Purpose: a bright metal band round the foot of a pipette's plastic handle, just above a removable collar 25.4 mm across.

What it must do, with heights from the lower edge of its seat:
- Fit a seat 2.5 mm high that is oval, 24.28 by 23.48 mm, below a shoulder 26 mm across.
- Snap over a bead on the seat from 0.8 to 1.7 mm, ramped on its lower side. The bead measures 24.7 mm over the long axis and 23.58 mm over the short one.
- Line up with the collar below.
- Stay on through handling and steam at 121 °C, and not rust or lose its shine when wiped with ethanol.
- Go on by pushing straight up, without glue.

We need 60,000 a year.

A bright band that is steamed and wiped should be solid metal, not plated plastic. Stainless 304 tube, cut and turned, wastes far less than bar. The ring is then tumbled and polished.

It is 25.4 mm across, like the collar, and 2.5 mm high. The wall is 0.6 mm, which leaves a bore of 24.2 mm. To pass the bead, the ring must open to 24.7 mm on one axis. The oval seat lets it close on the other: 24.7 + 23.58 is less than twice 24.2, so the ring only bends and needn't stretch.

Inside, a groove 24.7 mm across runs from 0.7 to 1.8 mm, which gives the bead 0.1 mm at each end. The wall left behind it is 0.35 mm.

The part in build123d (millimetres):

```python
"""Trim ring."""

from math import radians, tan
from build123d import *

BASE = (Align.CENTER, Align.CENTER, Align.MIN)
DRAFT = 0.6
FOOT_Z = 142
FLOOR_Z = 139.5
RING_D, RING_WALL = 25.4, 0.6
RING_GROOVE = (24.7, 0.7, 1.1)  # diameter, depth from the end and width; takes a bead on the handle


def post(d, z0, z1, mode=Mode.ADD, draft=DRAFT):
    """A round of diameter d at z0 that narrows toward z1."""
    radii = (d / 2, d / 2 - abs(z1 - z0) * tan(radians(draft)))[::1 if z1 > z0 else -1]
    with Locations((0, 0, min(z0, z1))):
        if draft:
            Cone(*radii, abs(z1 - z0), align=BASE, mode=mode)
        else:
            Cylinder(d / 2, abs(z1 - z0), align=BASE, mode=mode)


groove_d, start, width = RING_GROOVE
with BuildPart() as ring:
    with BuildSketch():
        Circle(RING_D / 2)
        Circle(RING_D / 2 - RING_WALL, mode=Mode.SUBTRACT)
    extrude(amount=FOOT_Z - FLOOR_Z)
    post(groove_d, start, start + width, Mode.SUBTRACT, 0)

result = ring.part
```
